At the tip of a drone's water lance, a thin stainless pressure tube comes out of a stiffer aluminium sleeve. The two have to be kept concentric there.

Datum: the sleeve's front end, forward positive.

- Sleeve: 18 outside, 16 bore. This part stays in it for good.
- Pressure tube: 10 outside. It lengthens by up to 1 mm when warm and must slide.
- A weld on the pressure tube begins at 8; keep at least 4 mm away from it.
- It passes about 1 N of nozzle weight into the sleeve, and now and then a knock against a wall.
- Rain and spray arrive from the front.
- One for each aircraft, 120 a year.

One side has to be fixed and the other free. I turn a flanged bush from 6061 bar, the same metal as the sleeve, and glue it in.

The spigot is 15.8 mm in the 16 mm bore, which leaves 0.1 mm all round for the glue, and 15 mm long, about its own diameter, so that it sits straight. Its end has a small chamfer to start it. The bore is 10.2: the pressure tube slides as it warms, but can shift only 0.1 mm off centre.

A rim as wide as the sleeve, 18 mm, covers the cut end. It sets the depth without a jig and takes a knock before the sleeve's 1 mm wall does. It is 3 mm thick, so 5 mm stay free before the weld. Its front edge is chamfered 1.5 mm, so that it slides off a ledge and doesn't catch.

The bush doesn't keep rain out: water creeps in through the 0.1 mm gap round the pressure tube. Without a drain it could stand 2.9 mm deep behind the bush, and freeze there. So I ask the sleeve's designer for a drain slot along its underside, 6 mm wide and 20 mm long, from -17 to -37, milled before the bush is glued in. Its front end lies 2 mm behind the spigot, clear of the glue. A round 6 mm hole would be too small: surface tension can hold about 5 mm of water over it. Over a long slot of that width it holds about half as much, 2.5 mm. The sleeve's wall takes up 1 mm of that, so about 1.5 mm can stay in the sleeve, clear of the pressure tube, which lies 3 mm up.

CAD program (FreeCAD, mm):

```python
"""Sleeve bush. z = 0 is the sleeve's front end, and +z runs back into the sleeve, against the brief's forward. The liner is the pressure tube."""

import FreeCAD as App
import Part
from FreeCAD import Vector

LEAD_IN = 0.5
LINER_D = 10
LANCE_SLEEVE_D = 18
LANCE_SLEEVE_WALL = 1
BUSH_RIM = 3
SLEEVE_BUSH_LONG = 15


def spin(profile):
    """Revolves corners (radius, height) about the z axis."""
    points = [Vector(radius, 0, height) for radius, height in profile]
    face = Part.Face(Part.makePolygon(points + points[:1]))
    return face.revolve(Vector(0, 0, 0), Vector(0, 0, 1), 360)


def bush_profile(tube, long):
    """Centres a tube in an end of the sleeve, with room for glue; the liner is left free to slide as it warms."""
    bore, spigot, rim = tube / 2 + 0.1, LANCE_SLEEVE_D / 2 - LANCE_SLEEVE_WALL - 0.1, LANCE_SLEEVE_D / 2
    return [(bore, -BUSH_RIM), (rim - 1.5, -BUSH_RIM), (rim, 1.5 - BUSH_RIM), (rim, 0), (spigot, 0), (spigot, long - LEAD_IN), (spigot - LEAD_IN, long), (bore, long)]


bush = spin(bush_profile(LINER_D, SLEEVE_BUSH_LONG))

result = bush
Part.show(result)
```
